Two glazed doors close the front of a machine. Each needs a top and a bottom member between its uprights, and one design should serve all four places: 100 a year.

The uprights are 40 mm wide and 20 mm thick, and stand 210.5 mm apart. Through each comes an M6 screw, 9 mm from the door's outer edge and at half its thickness, which reaches 15 mm into the member.

The inner edge holds a 4 mm pane in a rubber channel, 6.4 mm thick over both walls when free. The pane laps 8 mm into the member, with 2 mm of rubber under its edge.

At the top, a magnet pulls with 30 N on a steel plate on the door's inside. Its two M5 screws are 20 mm apart about mid-length, 9 mm from the outer edge, and reach 8 mm in. At the bottom, an earth wire's M5 lug needs a thread.

The pane and the end screws want features that run along the member, so an extruded section supplies them. I use a 40 × 20 mm door profile in 6063-T6, sawn square to 210.5 mm, drilled and anodised.

Its glazing groove is 6 mm wide and 10 mm deep. The width squeezes the 6.4 mm rubber channel by 0.4 mm, and the depth takes 8 mm of pane and 2 mm of rubber.

A 5 mm port runs the whole length, 9 mm from the outer edge. That is the core size for M6, so both ends are tapped without drilling first. The threads are 18 mm deep, for screws that reach 15 mm in.

Two M5 holes in the back, 20 mm apart at mid-length, run into the same port through 7.5 mm of solid metal, which is ample for a 30 N pull. They take the catch plate on a top member and the earth lug on a bottom one, so all four are alike.

Anodised all over, the member would insulate the earth lug from its metal. After anodising, a spot 12 mm across is therefore milled bare round each M5 hole, just through the film; on a top member the catch plate covers both spots. The film is too thin to model, so a comment in the program marks the spots.

The model, in OpenSCAD:

```openscad
// Door rail. The threads in its back take the catch plate on the upper rail, and the earth lug on the lower one

$fn = 96;

eps = 0.01;
width = 670;
bar = 40;
half = bar / 2;
cross_l = width - 2 * bar;
door_gap = 3;
door_t = 20;
door_core = 9;
glazing_w = 6;
glazing_depth = 10;
door_w = (cross_l - 3 * door_gap) / 2;
door_rail_l = door_w - 2 * bar;
catch_screws = [-10, 10];

module rounded_rect(size, r) {
    offset(r = r)
        square([size[0] - 2 * r, size[1] - 2 * r], center = true);
}

// Door profile 40 x 20: a screw port toward the outer edge (-x), a glazing groove in the inner one.
module door_section() {
    difference() {
        rounded_rect([bar, door_t], 2);
        translate([door_core - half, 0])
            circle(d = 5);
        translate([1, 0])
            rounded_rect([12, 10], 1);
        translate([half, 0])
            square([2 * glazing_depth, glazing_w], center = true);
    }
}

difference() {
    linear_extrude(height = door_rail_l)
        door_section();

    for (z = [-eps, door_rail_l - 18])
        translate([door_core - half, 0, z])
            cylinder(d = 6, h = 18 + eps);

    // After anodising, a spot 12 across is milled bare round each of these holes, for the earth lug.
    // Half a facet of turn keeps the holes' ends within the screw port
    for (z = catch_screws)
        translate([door_core - half, door_t / 2 + eps, door_rail_l / 2 + z])
            rotate([90, 0, 0])
                rotate(180 / $fn)
                    cylinder(d = 5, h = door_t / 2 + eps);
}
```
